12,000 caps a year are needed to close the two ends of a ball screw nut and clamp a rubber wiper at each. Heights run outward from the steel body's shoulder.

- **Body:** a 47.6 mm pilot stands 2.5 mm above the shoulder. In its face are four M2 threads, 4.5 mm deep, on a 44 mm circle at 75, 165, 255 and 345°. The screws are M2 x 8 pan heads, tightened to 0.1 N m.
- **Wiper:** a rim of 45.6 mm diameter, 1.5 mm thick, lies on the pilot's face and needs 0.2 mm of squeeze. It has 4.6 mm notches at the four screws and must not turn. Its cone is 37.4 mm across up to height 4.6 and narrows to 33.4 mm at height 9. Leave it 0.3 mm to flex near the tip.
- **Screw:** 30.5 mm, turning through the middle.
- **Room:** the cap passes a 50 mm bore and rises 12.5 mm at most.

Grease, chips, -10 to +70 °C.

Only clamping force acts here: about 0.1 / (0.2 x 0.002) = 250 N a screw. Acetal carries that, resists grease and moulds accurately, and one injection mould serves both ends.

Four 4.4 mm bosses run down to the pilot's face. They take the screws' force on steel, so the wiper is squeezed by 0.2 mm however hard the screws are turned. They also stand in the wiper's notches and keep it from turning. An inner collar of 40.6 mm diameter ends at height 3.8 and does the squeezing.

The skirt, 1.8 mm thick, thins to about 1 mm where it slips over the pilot with 0.05 mm of play. It stops 0.1 mm short of the shoulder. At 49.6 mm the cap passes the bore.

The nose is 38 mm across and 10 mm high. Its 31.2 mm opening clears the screw by 0.35 mm a side. The outer walls and the bosses have 1° of draft, and the 2.4 mm screw holes lie along the pull.

The part in CadQuery (millimetres):

```python
"""End cap."""

from math import radians, tan
import cadquery as cq

pilot_d, pilot_h, pilot_chamfer = 47.6, 2.5, 0.3  # the body's pilot, which centres the cap; the skirt's mouth has the same chamfer
screw_circle = 44
screw_angle = 75
draft = 1
cap_d, cap_h = 49.6, 7  # passes through the housing's bore
cap_wall, cap_fit, cap_seam = 1.8, 0.05, 0.1  # the skirt's thin edge slips over the pilot, with cap_fit of play in diameter
nose_d, nose_h, nose_bore = 38, 10, 31.2
nose_t, collar_d, boss_d, screw_hole_d = 0.9, 40.6, 4.4, 2.4
inner_round = 0.5
wiper_tip_d = 33.4
wiper_root_d = 37.4
wiper_knee_h = 4.6
rim_t = 1.5
rim_squeeze = 0.2
lip_room = 0.3  # between cone and cap, for the lip to give

lean = tan(radians(draft))
skirt_r, seat_r, roof, foot = cap_d / 2 - cap_wall, (pilot_d + cap_fit) / 2, cap_h - cap_wall, pilot_h + rim_t - rim_squeeze

# Skirt, face and nose; the skirt fits the body's pilot, and the nose runs on inside as a collar that clamps the wiper's rim
collar_corner = (collar_d / 2 + (roof - foot) * lean, roof)
skirt_corner = (skirt_r - (roof - pilot_h) * lean, roof)
points = [
    (skirt_r, pilot_h), (seat_r, pilot_h),
    (seat_r, cap_seam + pilot_chamfer), (seat_r + pilot_chamfer, cap_seam),
    (cap_d / 2, cap_seam), (cap_d / 2 - cap_h * lean, cap_h),
    (nose_d / 2 + (nose_h - cap_h) * lean, cap_h), (nose_d / 2, nose_h),
    (nose_bore / 2, nose_h), (nose_bore / 2, nose_h - nose_t),
    (wiper_tip_d / 2 + lip_room, nose_h - nose_t), (wiper_root_d / 2, wiper_knee_h), (wiper_root_d / 2, foot),
    (collar_d / 2, foot), collar_corner, skirt_corner,
]
section = cq.Sketch().polygon(points + points[:1])
for corner in (collar_corner, skirt_corner):
    section = section.reset().vertices(cq.selectors.NearestToPointSelector(corner)).fillet(inner_round)
section.reset()
cap = cq.Workplane("XZ").placeSketch(section).revolve(360, (0, 0, 0), (0, 1, 0))

# Screw bosses, which also keep the wiper from turning
screws = cq.Workplane("XY").workplane(offset=pilot_h).polarArray(screw_circle / 2, screw_angle, 360, 4)
bosses = screws.circle(boss_d / 2).extrude(roof - pilot_h, taper=-draft)
holes = screws.circle(screw_hole_d / 2).extrude(cap_h - pilot_h)

result = cap.union(bosses).cut(holes)
```
